- Holds a carbon cord above the level of the samples in a vacuum coater, and leads up to 30 A to one end of it.
- Datum: the axis of the post that carries it, and the arm's level mid-plane.
- The post's clamp has a jaw 5.1 mm high, from 7 to 24 mm out. An M5 screw crosses it at 13 mm.
- At 56 mm a spool of spare cord, 28 mm across, stands on top, with an M3 screw.
- At 83 mm an M3 pin, 2 mm off centre, feeds the cord, which glows 13 mm below the mid-plane.
- At 77 mm a ceramic insulator for the other pin sits against the side, 2 mm above the mid-plane. An M3 × 16 screw from the far side enters its thread, 4.5 mm deep.
- A knob with an M5 shank 7.5 mm long ends the arm at 108 mm. A hand pushes there with 10 N, up to 126 mm out.
- 2e-7 mbar; 100 a year.

The arm is a conductor and a bracket in one. I mill it from C260 brass bar, which conducts well and holds small threads. This brass is lead-free, since lead would evaporate near the glowing cord. Its zinc can do so too if the arm gets hot enough, so its temperature has to be tested.

The inner end is a tongue 5 mm thick that slides into the 5.1 mm jaw. From 42 mm outward, where the spool's edge begins, the arm is 9.5 mm thick. That gives the M3 screws long threads and leaves 2.25 mm over and under the knob's M5 thread.

The width is 12.7 mm. The insulator's 16 mm screw then enters the ceramic by 3.3 mm and does not bottom.

The tongue is weakest in bending at the jaw's mouth: 10 × 102 / 53 = 19 MPa. Current is no concern. Beside the clamp screw's 5.5 mm hole 36 mm² remain, so 30 A give 0.8 A/mm².

The knob's thread is blind. Without a vent the shank would shut in about 50 mm³ of air at its end, which would seep out along the thread and hold up the pumping. So a 2 mm vent hole runs from the underside into the thread's end at 99 mm. The shank's tip stops at 100.5 mm and leaves it open.

The holes are drilled and tapped in a jig, and tumbling takes off the burrs.

The part in build123d (millimetres):

```python
"""Source arm."""

from build123d import *

X, Y, Z = Vector(1, 0, 0), Vector(0, 1, 0), Vector(0, 0, 1)
CUT = Mode.SUBTRACT
PITCH = {2: 0.4, 3: 0.5, 4: 0.7, 5: 0.8, 6: 1, 8: 1.25, 10: 1.5}
CLEAR = {2: 2.4, 3: 3.4, 4: 4.5, 5: 5.5, 6: 6.6, 8: 9, 10: 11}
ARM_T = 9.5
ARM_WIDTH = 12.7
ARM_LENGTH = 108
VENT_D = 2
SPOOL_X, BEAD_X, BEAD_Z, BEAD_PIN, THUMB_X = 56, 77, 2, 9, 13
CORD_PINS = [(83, -2, ARM_T / 2), (BEAD_X, -ARM_WIDTH / 2 - BEAD_PIN, 7.5)]


def aim(at, way=Z):
    """A place whose z axis points along way; its x axis stays level."""
    way = Vector(way).normalized()
    return Location(Plane(origin=Vector(at), x_dir=X if abs(way.Z) > 0.999 else Z.cross(way), z_dir=way))


def spread(spots, way=Z, on=Location()):
    return [on * aim(spot, way) for spot in spots]


def holes(d, depth, spots, way=Z):
    with Locations(*spread(spots, way)):
        Cylinder(d / 2, depth, align=(Align.CENTER, Align.CENTER, Align.MIN), mode=CUT)


def tapped(d, depth, spots, way=Z):
    """Blind threads; the core drill runs two pitches further."""
    holes(d, depth, spots, way)
    holes(round(d - PITCH[d] + 0.01, 1), depth + 2 * PITCH[d], spots, way)


def outline(plane, points, length, radii=(), mode=Mode.ADD):
    """Extrudes a polygon whose corners are rounded by radii."""
    extrude(profile(plane, points, radii), length, dir=plane.z_dir, mode=mode)


def profile(plane, points, radii=()):
    with BuildSketch(plane) as sketch:
        Polygon(*points, align=None)
        for point, r in zip(points, radii):
            if r:
                fillet(sketch.vertices().sort_by_distance((*point, 0))[0], r)
    return sketch.sketch


with BuildPart() as piece:
    side = [(7.2, 2.5), (38, 2.5), (42, ARM_T / 2), (ARM_LENGTH, ARM_T / 2)]
    outline(Plane.XZ.offset(-ARM_WIDTH / 2), [(x, -z) for x, z in side] + side[::-1], ARM_WIDTH)
    holes(CLEAR[5], ARM_T, [(THUMB_X, 0, -ARM_T / 2)])
    holes(3, ARM_T, [(SPOOL_X, 0, ARM_T / 2), CORD_PINS[0]], -Z)  # M3
    holes(CLEAR[3], ARM_WIDTH, [(BEAD_X, ARM_WIDTH / 2, BEAD_Z)], -Y)
    tapped(5, 9, [(ARM_LENGTH, 0, 0)], -X)
    holes(VENT_D, ARM_T / 2, [(ARM_LENGTH - 9, 0, -ARM_T / 2)])  # vents the knob's thread

result = piece.part
```
